High in an underwater robot, two identical floats hang one above the other under a third and help to keep the machine upright; 20 are needed a year. Each should displace at least 8 litres and must not crush at 15 m. Measure from the frame's centre. The uprights leave 299 mm of width, but beside the upper of the two floats, about 190 to 225 mm ahead, the screw heads of the lamp stays' clamps leave only 277. A plate stands 219 mm behind, and lamps begin about 380 mm ahead. The third float's underside is 88 mm below the deck, and the pump beneath swings up to about 270 mm below the deck at 58 mm from the middle, and higher on the centreline. Two M10 rods pass through on the centreline, 45 mm ahead and 140 mm behind. A flexible hose, 78 mm wide with its clips, also rises there. Its lower end moves between 201 and 249 mm ahead as the cleaning head tilts. It already stands on the pump when the floats, hung under the deck, come down over it about 35 mm ahead of their place and then move back.

Twenty blocks a year don't call for a mould. They are routed from rigid closed-cell foam, which takes up no water and needs no skin; its grade must be rated for the 1.5 bar at 15 m.

Each is 270 mm wide, 452 mm long and 88 mm thick. Two stacked fill 176 of the 182 mm of height, and the width leaves 14.5 mm to each upright, but only 3.5 mm to the clamps' screw heads, so the floats are centred before the rods' nuts are tightened. The volume is 9.4 litres.

A slot 100 mm wide runs in from the front to 118 mm ahead of centre. It leaves 11 mm on each side of the hose and about 45 mm behind it at its rearmost, where the hose bends into an S. Being open in front, it lets the hose's lower end swing out past the float's front edge. The room behind also lets the floats come down over the hose, with about 3 mm to spare at its upper clip. The slot also makes room for the top of the pump on the centreline.

Every wall is straight, so the router can work half the depth from each side. Inner corners of 20 mm radius allow a stout cutter. Holes of 12 mm pass the rods freely, and the edges have 2 mm chamfers against chipping.

The model, in build123d:

```python
"""Float."""

from functools import cache
from build123d import *

FLOAT_W, FLOAT_FRONT, FLOAT_REAR, FLOAT_T, FLOAT_SLOT, FLOAT_SLOT_END = 270, -262, 190, 88, 100, -118
TIE_YS = (-45, 140)


def outline(*points, plane=Plane.XY):
    """A sketch through points (x, y) or (x, y, corner radius)."""
    with BuildSketch(plane) as sketch:
        with BuildLine():
            Polyline(*[tuple(p)[:2] for p in points], close=True)
        make_face()
        for p in points:
            if isinstance(p, tuple) and len(p) > 2:
                fillet(sketch.vertices().sort_by_distance(p[:2])[0], p[2])
    return sketch.sketch


def float_block(*kerf):
    half = [*kerf, (FLOAT_SLOT / 2, FLOAT_SLOT_END, 20), (FLOAT_SLOT / 2, FLOAT_FRONT, 16), (FLOAT_W / 2, FLOAT_FRONT, 20), (FLOAT_W / 2, FLOAT_REAR, 20)]
    with BuildPart() as block:
        extrude(outline(*half, *[(-p[0], *p[1:]) for p in half[::-1]]), amount=FLOAT_T)
        chamfer(block.edges().group_by(Axis.Z)[0] + block.edges().group_by(Axis.Z)[-1], 2)
        with Locations(*[(0, y) for y in TIE_YS]):
            Hole(6)
    return block.part


@cache
def make_float():
    return float_block()


result = make_float()
```
